- Job: one of four feet that carry an electronics plate, with body shells on it, above the bridge of a robot's frame.
- Below: a steel plate 9.53 mm thick with a 6.6 mm hole on the spacer's axis, reached from underneath.
- Above: an aluminium plate 6.35 mm thick, also with a 6.6 mm hole, reached from on top.
- The gap between the plates is 75.1 mm.
- The upper plate must come off without disturbing the lower joint.
- Worst load, when somebody pushes the torso with 200 N: 320 N along the spacer, either way, and 50 N across it.
- Inside the shell, with some damp.
- Eight a year.

Both plates have plain holes and must part separately, so the spacer is tapped M6 at each end and takes a screw from either side. The taps are 18 deep and leave 39 mm of solid metal between them.

The loads are small. 50 N across 75 mm, held at both ends, bends it with 1.9 N m, about 5 N/mm². Clamping sets the diameter instead. An M6 screw pulls with some 9 kN, and the end face presses on the aluminium plate around a 6.6 hole. Inside its chamfer a 10 mm spacer would have 29 mm² there and press with about 300 N/mm², at which 6061 yields. At 16 mm it is 142 mm², and under 65.

Nothing is welded here, so 6061 bar does and saves weight. It is faced to length and chamfered 0.5 at both ends.

The part in FreeCAD (millimetres):

```python
"""Waist spacer."""

import FreeCAD as App
import Part
from FreeCAD import Vector

Z = Vector(0, 0, 1)
BASE_TOP = 640
FLANGE = 4
BRIDGE_Z = 545
BRIDGE_T = 9.53
BRIDGE_TOP = BRIDGE_Z + BRIDGE_T
PILLAR_TAP = 18
WAIST_PLATE_T = 6.35
WAIST_PLATE_TOP = BASE_TOP - FLANGE
LEAD_IN = 0.5


def post(x, y, d, z0, z1):
    return Part.makeCylinder(d / 2, z1 - z0, Vector(x, y, z0))


d = 16
length = WAIST_PLATE_TOP - WAIST_PLATE_T - BRIDGE_TOP
screws = 2

r, c = d / 2, LEAD_IN
points = [(0, 0), (r - c, 0), (r, c), (r, length - c), (r - c, length), (0, length), (0, 0)]
profile = Part.Face(Part.makePolygon([Vector(x, 0, z) for x, z in points]))
piece = profile.revolve(Vector(0, 0, 0), Z, 360)
for z0, z1 in ((0, PILLAR_TAP), (length - PILLAR_TAP, length))[:screws]:
    piece = piece.cut(post(0, 0, 6, z0, z1))

result = piece
Part.show(result)
```
